On the left hip of a walking-aid belt, a metal plate hangs 8 mm off the mesh and can be pressed against it in a chair. This panel protects the mesh.

Measure x to the rear from the belt's middle and z up from its mid-height. The belt's outside is 216 mm deep and 330 mm wide, with 80 mm corner radii. Edge tapes cover everything beyond z = ±27.

Two sewn straps, 30 mm wide, start beside the panel. The front one runs forward from x = -69 at z = -27 to +3. The rear one runs back from x = +59 at z = -10 to +20. Clips sit close to the mesh beyond x = -88 and x = +80 in their middle setting. Each clip has three settings, 20 mm apart round the belt. In the one nearest the panel, the front clip reaches x = -73 and the rear one x = +63. Just above its strap, each clip comes within 0.4 mm of the mesh.

The panel must bend with the belt and stand rubbing, sweat and washing. We need 5,000 a year.

Rubbing and bending together point to TPU. At 5,000 a year a mould is justified, and it forms the ribs and border in one shot.

The base is 1.2 mm thick. Twenty-seven upright ribs, 4.5 mm apart, stand 0.7 mm proud and take the rubbing. Because they run up and down, the thin base between them still bends round the waist.

A height of 53 mm leaves 0.5 mm to each edge tape. Ends at x = -84 and +74 would stay clear of the clips in their middle setting. In the setting nearest the panel they wouldn't: each clip would run about 11 mm over the panel's end, which is 1.9 to 2 mm thick where only 0.4 mm is free. So the ends stop at x = -67 and +56. That is 6 and 7 mm short of the clips in that setting, and 2 and 3 mm short of the straps. Beyond the ends the mesh beside the straps is bare, but there the clips hold the plate off it.

Both straps start beyond the ends, so the panel needs no notches, lies flat on the mesh and is sewn there. Along the top, a plain border 3.5 mm high and 0.8 mm proud finishes the ribs. The border and the unequal ends make the panel left-handed.

The part in FreeCAD (millimetres):

```python
"""Ribbed panel. The left one. Its ribs end in a plain border just below the upper edge tape. Its ends stop short of the straps, and of the clips in every setting."""

import FreeCAD as App
import Part
from FreeCAD import Vector
from math import copysign, cos, degrees, radians, sin

BELT_DEPTH, BELT_WIDTH, BELT_CORNER = 216, 330, 80  # over the shell
BELT_HEIGHT = 70
PANEL_ENDS, PANEL_HEIGHT, PANEL_T, PANEL_BORDER = (-67, 56), 53, 1.2, (3.5, 0.8)  # the border's width and height
RIB_FIRST, RIB_PITCH, RIB_COUNT, RIB_R, RIB_HEIGHT = -64.5, 4.5, 27, 1.8, 0.7
CORNER_X, CORNER_Y = BELT_DEPTH / 2 - BELT_CORNER, BELT_WIDTH / 2 - BELT_CORNER


def polar(radius, angle):
    return Vector(radius * cos(radians(angle)), radius * sin(radians(angle)), 0)


def on_corner(rear, side, offset, angle, onward=0):
    """A point on a corner, angle from the belt's side, and onward along its tangent."""
    p = polar(BELT_CORNER + offset, angle) + polar(onward, angle + 90)
    return (rear * (CORNER_X + p.y), side * (CORNER_Y + p.x))


def belt_block(offset, z, height):
    """The belt's outline, grown by offset, as a solid block from z up."""
    depth, width = BELT_DEPTH + 2 * offset, BELT_WIDTH + 2 * offset
    block = Part.makeBox(depth, width, height, Vector(-depth / 2, -width / 2, z))
    upright = [e for e in block.Edges if e.BoundBox.ZLength > height / 2]
    return block.makeFillet(BELT_CORNER + offset, upright)


rise, border = PANEL_T + RIB_HEIGHT - RIB_R, PANEL_T + PANEL_BORDER[1]
bottom = -PANEL_HEIGHT / 2

ribs = []
for k in range(RIB_COUNT):
    way = RIB_FIRST + k * RIB_PITCH
    angle = degrees(max(abs(way) - CORNER_X, 0) / BELT_CORNER)
    x, y = on_corner(copysign(1, way), -1, rise, angle) if angle else (way, -BELT_WIDTH / 2 - rise)
    ribs.append(Part.makeCylinder(RIB_R, PANEL_HEIGHT, Vector(x, y, bottom)))

part = belt_block(PANEL_T, bottom, PANEL_HEIGHT)
edge = belt_block(border, PANEL_HEIGHT / 2 - PANEL_BORDER[0], PANEL_BORDER[0])
part = part.multiFuse(ribs + [edge]).removeSplitter()
part = part.cut(belt_block(0, -BELT_HEIGHT / 2, BELT_HEIGHT))
part = part.common(Part.makeBox(PANEL_ENDS[1] - PANEL_ENDS[0], BELT_WIDTH, BELT_HEIGHT,
                                Vector(PANEL_ENDS[0], -BELT_WIDTH, -BELT_HEIGHT / 2)))

result = part.removeSplitter()
Part.show(result)
```
